This part closes the hull of a tracked indoor robot from below and at both ends, and carries the battery, which must come out with it. Heights are from the ground; other positions from the hull's centre, in mm.
- Two upright side plates, 8 thick, outer faces at ±123. Bottom edges at height 41, ends at ±395 along the hull, corners of 13 radius between.
- M4 threads in their edges: below at ±100 and ±300 along; in the ends at heights 70 and 185.
- An M5 draw screw passes into each plate's end at height 100, and its head bears on this part.
- End flaps of the deck cover have inner faces at ±398 and reach down to height 206. They must overlap this part.
- Battery: 6 kg, 200 wide, 280 long, four M5 threads underneath at ±80 across, ±120 along.
- Ground clearance at least 30. Five a year.

Floor and both ends in one piece means one set of screws to undo, and no seam between them. So it is a U of 5052 sheet, laser-cut and bent up twice; that alloy takes the bends well.

The sheet is 3 mm, which fills the space between the side plates' ends and the cover's flaps. Its underside is then 38 mm above the ground. The bends have 12 mm inside radius, so the plates' 13 mm corners clear them.

The ends rise to 217 mm, so they overlap the cover's flaps by 11 mm. The width is 246 mm, flush with the side plates.

Screw holes follow the middle of each plate's edge, at ±119 mm. The draw screws' heads press the sheet straight against the plates' ends, so their pull does not bend it. The battery sits on the floor with four M5 screws from below, and comes down with the pan.

CAD program (CadQuery, mm):

```python
"""Belly pan. x runs along the robot."""

import cadquery as cq

CLEAR = {2: 2.2, 3: 3.4, 4: 4.5, 5: 5.5, 6: 6.6, 8: 9}
AXLE_Z = 100
TUB_HALF, SIDE_T = 123, 8
BELLY_Z, BELLY_T, BELLY_R, BELLY_TOP = 38, 3, 12, 217
HULL_END = 400
COVER_T = 2
SIDE_END = HULL_END - COVER_T - BELLY_T
EDGE_X = TUB_HALF - SIDE_T / 2
BELLY_SCREW_Y = (-300, -100, 100, 300)
END_SCREW_Z = (70, 185)
BATTERY_SCREWS = [(s * 80, t * 120) for s in (-1, 1) for t in (-1, 1)]


def block(half, floor, height, r):
    """A block across the tub from floor up to height, its two lower long edges rounded."""
    return (
        cq.Workplane("XY", origin=(0, 0, floor))
        .box(2 * half, 2 * TUB_HALF, height - floor, centered=(True, True, False))
        .edges("<Z and |Y")
        .fillet(r)
    )


def channel(half, height, t, r):
    """A U of sheet along y: outside half width and height, its floor on z = 0."""
    return block(half, 0, height, r + t).cut(block(half - t, t, height, r))


def floor_holes(d, points):
    """Holes up through the floor."""
    return cq.Workplane("XY").pushPoints(points).circle(d / 2).extrude(BELLY_T)


def end_holes(d, points):
    """Holes along x through both ends."""
    return cq.Workplane("YZ").pushPoints(points).circle(d / 2).extrude(HULL_END, both=True)


end = SIDE_END + BELLY_T
result = (
    channel(end, BELLY_TOP - BELLY_Z, BELLY_T, BELLY_R)
    .cut(floor_holes(CLEAR[4], [(y, s * EDGE_X) for y in BELLY_SCREW_Y for s in (-1, 1)]))
    .cut(end_holes(CLEAR[4], [(s * EDGE_X, z - BELLY_Z) for s in (-1, 1) for z in END_SCREW_Z]))
    .cut(floor_holes(CLEAR[5], [(y, x) for x, y in BATTERY_SCREWS]))
    .cut(end_holes(CLEAR[5], [(s * EDGE_X, AXLE_Z - BELLY_Z) for s in (-1, 1)]))
)
```
